Needle-wound coils turn round the ends of a motor's stator stack; this part carries them there, one at each end. Measure from the stack's face and axis, with a tooth at 0°.

- Stack: bore 68 mm, 24 slots from 35.1 to 47.2 radius, teeth 4.4 wide, mouths 2. Slot liners stand 1 mm out of it.
- For location: four radial slots, 1.6 x 2, on a 95.6 circle at 0, 90, 180 and 270°.
- Coils lie between 35.6 and 46.6 radius.
- At the output end, 24 terminal pins, 0.5 square, press in 2 deep on a 96.4 circle, 3.5° each side of 22.5°, 52.5° and so on.
- There a connection board rests 4.7 above the stack, with bare spots on that circle at 7.5°, 67.5° and so on.
- Housing bore round it: 98.6.
- 200 V class, 100 °C, potted later. 3,000 a year.

One moulding serves both ends, so a single mould makes all 3,000; the pin holes at the far end stay empty. The material is PBT with 30% glass, flame-retardant, which stays stiff at the winding's 100 °C.

A 1 mm plate covers the teeth, with the stack's slots cut through it so that the liners end inside it. Two rims hold the end turns, 3 mm high inside and 3.4 outside. The inner one is slit at every slot mouth for the needle.

Four pegs of 1.5 mm enter the stack's radial slots. Across each slot they have only 0.1 mm of play, which centres the part. Along it they have 0.5, which takes up the moulding's uncertain shrinkage.

Six small standoffs carry the board, and round holes of 0.62 grip the square pins by their corners. The outside is 98.2, with a flat 0.5 deep where the gate sits, so that its stub doesn't foul the housing.

The model, in build123d:

```python
"""End insulator. Lies on the stack at z = 0. Its plate covers the teeth, the liners end in its slots, and its two rims hold the end turns."""

from math import cos, radians, sin, tan
from build123d import *

DRAFT = 1
SLOTS = 24
SLOT_PITCH = 360 / SLOTS
TOOTH_W, SLOT_MOUTH = 4.4, 2
SLOT_INNER, SLOT_OUTER, SLOT_R = 35.1, 47.2, 0.5
PEG_PCD, PEG_D, PEG_L, PEGS = 95.6, 1.5, 2, 4
INSULATOR_T, INSULATOR_ID, INSULATOR_OD = 1, 68.4, 98.2
RIM_INNER, RIM_OUTER, RIM_FILLET = 35.3, 47.45, 0.2  # the faces between which the coils lie
INNER_RIM_H, OUTER_RIM_H = 3, 3.4
STANDOFF_D, STANDOFF_TOP, STANDOFFS = 1.2, 4.7, 6  # they carry the connection board
GATE_FLAT, GATE_ANGLE = 0.5, 2.5 * SLOT_PITCH  # a flat between two coils' terminals sinks the gate's stub within the rim, clear of the housing's bore
COIL_COUNT = SLOTS // 2
TERMINAL_DEPTH = 2
TERMINAL_HOLE_D = 0.62
TERMINAL_PCD, TERMINAL_SPREAD = 96.4, 3.5  # the pins stand so many degrees to each side of the coil's middle slot
BASE = (Align.CENTER, Align.CENTER, Align.MIN)
TOP = (Align.CENTER, Align.CENTER, Align.MAX)


def polar(r, angle):
    return r * cos(radians(angle)), r * sin(radians(angle))


def on_circle(d, angles):
    return [polar(d / 2, a) for a in angles]


def evenly(count, start=0):
    return [start + 360 * k / count for k in range(count)]


def section(points):
    """A half section (r, z) to revolve about z."""
    with BuildSketch(Plane.XZ) as sketch:
        Polygon(*points, align=None)
    return sketch.sketch


def places(points, z, down=False):
    return [Location((x, y, z), (180 * down, 0, 0)) for x, y in points]


TIE_ANGLES = [SLOT_PITCH / 2 + side * TERMINAL_SPREAD for side in (-1, 1)]
TERMINAL_ANGLES = [start + angle for start in evenly(COIL_COUNT) for angle in TIE_ANGLES]
STANDOFF_SPOTS = on_circle(TERMINAL_PCD, evenly(STANDOFFS, SLOT_PITCH / 2))


def slot_half_width(x, inset=0):
    """Half a slot's width at x along its middle line, between parallel-sided teeth."""
    half = radians(SLOT_PITCH / 2)
    return x * tan(half) - (TOOTH_W / 2 + inset) / cos(half)


def slot_room(inset=0):
    """One slot along +x without its mouth, smaller all round by inset."""
    ends = [(x, slot_half_width(x, inset)) for x in (SLOT_INNER + inset, SLOT_OUTER - inset)]
    with BuildSketch() as slot:
        Polygon(*[(x, -y) for x, y in ends], *reversed(ends), align=None)
        fillet(slot.vertices(), SLOT_R - inset)
    return slot.sketch


slot = slot_room()
lean = OUTER_RIM_H * tan(radians(DRAFT / 2))
inner, outer = INSULATOR_ID / 2, INSULATOR_OD / 2
with BuildPart() as insulator:
    revolve(section([
        (inner, 0), (outer, 0), (outer - 2 * lean, OUTER_RIM_H), (RIM_OUTER + lean, OUTER_RIM_H), (RIM_OUTER, INSULATOR_T),
        (RIM_INNER, INSULATOR_T), (RIM_INNER - lean, INNER_RIM_H), (inner + lean, INNER_RIM_H)]), Axis.Z)
    fillet(insulator.edges().filter_by(GeomType.CIRCLE).group_by(Axis.Z)[1], RIM_FILLET)
    with BuildSketch():
        with PolarLocations(0, SLOTS, SLOT_PITCH / 2):
            add(slot)
    extrude(amount=OUTER_RIM_H, mode=Mode.SUBTRACT)
    with BuildSketch():
        with PolarLocations(SLOT_INNER, SLOTS, SLOT_PITCH / 2):
            Rectangle(TOOTH_W, SLOT_MOUTH)
    extrude(amount=OUTER_RIM_H, taper=-DRAFT, mode=Mode.SUBTRACT)
    # Flat for the gate
    with BuildSketch(Plane.XY.rotated((0, 0, GATE_ANGLE))):
        with Locations((outer, 0)):
            Rectangle(2 * GATE_FLAT, outer)
    extrude(amount=OUTER_RIM_H, taper=-DRAFT, mode=Mode.SUBTRACT)
    # Pegs into the stack, standoffs for the connection board, and holes for the terminal pins
    with PolarLocations(PEG_PCD / 2, PEGS):
        Cone(PEG_D / 2 - 0.05, PEG_D / 2, PEG_L, align=TOP)
    with Locations(*places(STANDOFF_SPOTS, OUTER_RIM_H)):
        Cone(STANDOFF_D / 2, STANDOFF_D / 2 - 0.05, STANDOFF_TOP - OUTER_RIM_H, align=BASE)
    with Locations(*places(on_circle(TERMINAL_PCD, [-angle for angle in TERMINAL_ANGLES]), OUTER_RIM_H)):
        Hole(TERMINAL_HOLE_D / 2, TERMINAL_DEPTH)

result = insulator.part
```
